This is the body of a robot joint. It encloses a drive unit and carries the next link on its side. Datum: the joint axis, with z = 0 at the seam to the neighbouring link.

- Drive unit: enters from z = 0. Its mounting face is at z = 47, with an Ø88 pilot behind it. Ten equal places on a 48.5 mm radius hold nine M4 threads and one 5 mm dowel, which sits 108° anticlockwise from the side face, seen from the lid end. Ahead of that face the drive is up to Ø108, and a lip seal round its turning rim sits in this part.
- Next link: axis square to the joint's at z = 73, face 65 mm out; Ø88 spigot 3 mm high, ten M4 screws on Ø100, two of them at z = 73, and a 4 mm dowel on the same circle at z = 88.5, on the same side as the drive's dowel.
- Lid: at z = 137, rim Ø113.5 by 2.5 mm, five M2 screws on a 52.5 mm radius.
- Circuit board: Ø96, at z = 123 to 125, fitted from the lid end after the drive. Cables run past its edge and out through the side face.
- The neighbours are about Ø116 at seam and side face.
- Drive screws are fitted from the lid end; none may show.
- 150 N m in torque and in tilting; IP54.
- 3,000 a year.

Two crossing rooms with a mounting wall between the ends call for a casting. The side room is 106 mm wide behind a mouth cast at 85 mm, so no steel core could be drawn from it. I gravity die cast A356 on a sand core and mill from three sides: seam, side face and lid end.

A 6 mm web at z = 47 to 53 carries the drive. Its Ø88 bore has a 0.8 mm lead-in, because the housing is slid over the drive blind. Nine screws on a 48.5 mm radius share 150 N m at about 340 N each.

The barrel is Ø116 to meet its neighbours, with 4 mm walls behind the web. The side port is 0.3 mm smaller in radius, so that a 9 mm blend can run all round. Its screw ring is 12 mm thick, which keeps the M4 holes blind and the inside sealed. The skirt is bored to Ø110 to clear the turning rim, with a groove for the lip seal. Five cast lugs take the lid's screws.

The model, in FreeCAD:

```python
"""Large housing."""

import math

import FreeCAD as App
import Part
from FreeCAD import Vector

PITCH = {2: 0.4, 2.5: 0.45, 3: 0.5, 4: 0.7, 6: 1, 8: 1.25}
COUNTERBORE = {2: 4.3, 3: 6.2, 4: 7.6, 6: 10.5, 8: 14}
DRILL_POINT = 140
LEAD_IN = 0.5
EDGE, FINE_EDGE = 0.3, 0.25
DOWEL_PRESS = 0.02
DOWEL_PLAY = 0.05
STOCK, CAST_FILLET, CORE_END = 1.5, 1.6, 5  # castings


class Large:
    """J1 to J3. z runs from the seam toward the cap, x toward the side port."""
    radius, length, port_z, port_x = 58, 137, 73, 65
    wall, skirt_r, port_ring, web, web_r, web_hole, web_dowel = 4, 55, 12, (47, 53), 48.5, 4.8, 5
    lugs, lug_angle, lug_r = 5, 90, 52.5
    bolts, bolt, bolt_r, dowel = 10, 4, 50, 4
    spigot_r, spigot = 44, 3  # output flange
    carrier_r = 44


SEAM = 0.5
BLEND = 9
PORT_STEP = 0.3  # the port is this much slimmer than the barrel, so that the blend runs all round
MARK_D, MARK_DEPTH, MARK_LENGTH = 2, 0.5, 4  # zero marks beside the seams
CAP_RIM = 2.5
CAP_SEAT_INSET = 1
SEAM_GROOVE = (1.4, 3.6)
SEAM_GROOVE_DEPTH = 1.2
CAP_SCREW, CAP_SCREW_LENGTH = 2, 6
LUG_WIDTH, LUG_LENGTH = 6, 10
FIRST_BOLT = 90  # angle of the first hole of each joint face
SPOT_FACE = 0.5
SEAT_LEAD_IN = 0.8
BOLT_GRIP = 1.5  # diameters of thread in aluminium

ORIGIN, Z_AXIS = Vector(0, 0, 0), Vector(0, 0, 1)


def polar(r, angle):
    return r * math.cos(math.radians(angle)), r * math.sin(math.radians(angle))


def circle_of(r, count, first=0):
    return [polar(r, first + 360 * k / count) for k in range(count)]


def between_bolts(j):
    """Angle of the dowel in a joint face, and of the one that clocks a carrier in its housing."""
    return FIRST_BOLT + 180 / j.bolts


def web_spots(j):
    """Where a carrier meets its housing: the dowel, which no screw hole takes, and then the screws."""
    return circle_of(j.web_r, j.bolts, between_bolts(j))


def thread_depth(size, engaged):
    """A tap runs 1.5 pitches past the screw, and the drill as far past the tap."""
    return round(engaged + 1.5 * PITCH[size] + 0.1, 1)


def revolved(points):
    """A solid of revolution about z from its (radius, z) corners."""
    corners = [Vector(r, 0, z) for r, z in points]
    section = Part.Face(Part.makePolygon(corners + corners[:1]))
    return section.revolve(ORIGIN, Z_AXIS, 360)


def band(inner, outer, start, end):
    return revolved([(inner, start), (outer, start), (outer, end), (inner, end)])


def point_length(d):
    return d / 2 / math.tan(math.radians(DRILL_POINT / 2))


def tapped_hole(size, depth):
    core, drilled = size - PITCH[size], thread_depth(size, depth)
    return revolved([(0, 0), (size / 2, 0), (size / 2, -depth), (core / 2, -depth), (core / 2, -drilled), (0, -drilled - point_length(core))])


def reamed_hole(d, depth):
    core, drilled = round(d - 0.2, 1), depth + 0.6
    return revolved([(0, 0), (d / 2, 0), (d / 2, -depth), (core / 2, -depth), (core / 2, -drilled), (0, -drilled - point_length(core))])


def cut_at(part, face, spots, tool):
    """Cuts the tool from the part at each spot of a face."""
    places = [face * App.Placement(Vector(x, y, 0), App.Rotation()) for x, y in spots]
    return part.cut([tool.transformed(place.toMatrix()) for place in places])


def tap(part, face, spots, size, engaged):
    return cut_at(part, face, spots, tapped_hole(size, thread_depth(size, engaged)))


def ream(part, face, spots, d, depth):
    return cut_at(part, face, spots, reamed_hole(d, depth))


def bore(part, face, spots, d, depth):
    return cut_at(part, face, spots, Part.makeCylinder(d / 2, depth, Vector(0, 0, -depth)))


def top(z):
    return App.Placement(Vector(0, 0, z), App.Rotation())


def underside(z):
    return App.Placement(Vector(0, 0, z), App.Rotation(Vector(1, 0, 0), 180))


def side(r, z):
    """A face that looks outward from the z axis."""
    return App.Placement(Vector(r, 0, z), App.Rotation(Vector(0, 1, 0), 90))


def port(j):
    return side(j.port_x, j.port_z)


def joint_face(part, j, face):
    """What an output flange is screwed to: pilot bore, tapped circle and dowel hole."""
    pilot = revolved([(0, 0), (j.spigot_r + LEAD_IN, 0), (j.spigot_r, -LEAD_IN), (j.spigot_r, -j.spigot - 1), (0, -j.spigot - 1)])
    part = cut_at(part, face, [(0, 0)], pilot)
    part = tap(part, face, circle_of(j.bolt_r, j.bolts, FIRST_BOLT), j.bolt, BOLT_GRIP * j.bolt)
    return ream(part, face, [polar(j.bolt_r, between_bolts(j))], j.dowel - DOWEL_PRESS, j.dowel)


def break_rim(part, face, r, size=EDGE):
    """Chamfers the edge where a cut face meets the cast skin."""
    ring = revolved([(r - size, 0), (r + 1, 0), (r + 1, -1 - size)])
    return cut_at(part, face, [(0, 0)], ring)


def mark_spot(r, angle):
    return polar(r + MARK_D / 2 - MARK_DEPTH, angle)


def housing_skin(j):
    """The outside: a barrel and a side port of one size, blended."""
    barrel = Part.makeCylinder(j.radius, 2 * j.length, Vector(0, 0, j.port_z - j.length)).rotated(ORIGIN, Z_AXIS, 180)
    branch = Part.makeCylinder(j.radius - PORT_STEP, 2 * j.port_x).transformed(side(0, j.port_z).toMatrix())
    skin = barrel.fuse(branch)
    skin = skin.makeFillet(BLEND, [e for e in skin.Edges if isinstance(e.Curve, Part.BSplineCurve)])
    bounds = Part.makeBox(2 * j.radius + j.port_x, 4 * j.radius, j.length - SEAM, Vector(-2 * j.radius, -2 * j.radius, SEAM))
    return skin.common(bounds)


def housing_core(j):
    """The room inside as cast, with the web that carries the drive and the lugs for the cap"""
    inner = j.radius - j.wall
    room = Part.makeCylinder(inner, j.length + CORE_END - j.web[1], Vector(0, 0, j.web[1]))
    room = room.makeFillet(CAST_FILLET, [e for e in room.Edges if abs(e.CenterOfMass.z - j.web[1]) < 0.01])

    across = side(0, j.port_z).toMatrix()
    wide = Part.makeCylinder(inner - 1, j.port_x - j.port_ring).transformed(across)
    narrow = Part.makeCylinder(j.spigot_r - STOCK, j.port_x + CORE_END).transformed(across)
    core = room.fuse([wide, narrow])

    web_x = j.port_x - j.spigot - 2
    web = Part.makeBox(2 * web_x, 2 * j.radius, j.web[1] - j.web[0] + STOCK, Vector(-web_x, -j.radius, j.web[0] - STOCK))
    core = core.cut(web)

    z, half, outer = j.length - LUG_LENGTH, LUG_WIDTH / 2, j.lug_r + LUG_WIDTH
    nose = Part.Arc(Vector(j.lug_r, half, z), Vector(j.lug_r - half, 0, z), Vector(j.lug_r, -half, z)).toShape()
    flanks = Part.makePolygon([Vector(j.lug_r, -half, z), Vector(outer, -half, z), Vector(outer, half, z), Vector(j.lug_r, half, z)])
    lug = Part.Face(Part.Wire([nose] + flanks.Edges)).extrude(Vector(0, 0, LUG_LENGTH - CAP_RIM + STOCK))
    return core.cut([lug.rotated(ORIGIN, Z_AXIS, j.lug_angle + 360 * k / j.lugs) for k in range(j.lugs)])


j = Large

dowel, *web_holes = web_spots(j)
seat_r = j.radius - CAP_SEAT_INSET
part = housing_skin(j).cut(housing_core(j))

# skirt over the output flange, and the carrier's seat
part = part.cut(revolved([(0, SEAM), (j.skirt_r + EDGE, SEAM), (j.skirt_r, SEAM + EDGE), (j.skirt_r, j.web[0]),
                          (j.carrier_r + SEAT_LEAD_IN, j.web[0]), (j.carrier_r, j.web[0] + SEAT_LEAD_IN),
                          (j.carrier_r, j.web[1]), (0, j.web[1])]))
part = part.cut(band(0, j.skirt_r + SEAM_GROOVE_DEPTH, *SEAM_GROOVE))
part = bore(part, top(j.web[1]), web_holes, j.web_hole, j.web[1] - j.web[0])
part = bore(part, top(j.web[1]), [dowel], j.web_dowel + DOWEL_PLAY, j.web[1] - j.web[0])
part = bore(part, top(j.web[1] + CAST_FILLET), web_spots(j), COUNTERBORE[j.bolt], SPOT_FACE + CAST_FILLET)

# the cap's seat
part = part.cut(revolved([(0, j.length), (seat_r + EDGE, j.length), (seat_r, j.length - EDGE), (seat_r, j.length - CAP_RIM), (0, j.length - CAP_RIM)]))
part = tap(part, top(j.length - CAP_RIM), circle_of(j.lug_r, j.lugs, j.lug_angle), CAP_SCREW, CAP_SCREW_LENGTH - CAP_RIM)

part = joint_face(part, j, port(j))
part = break_rim(part, underside(SEAM), j.radius)
part = break_rim(part, top(j.length), j.radius, FINE_EDGE)
part = break_rim(part, port(j), j.radius - PORT_STEP)
part = bore(part, underside(SEAM), [mark_spot(j.radius, 180)], MARK_D, MARK_LENGTH)
part = bore(part, port(j), [mark_spot(j.radius - PORT_STEP, 90)], MARK_D, MARK_LENGTH)

result = part.removeSplitter()
Part.show(result)
```
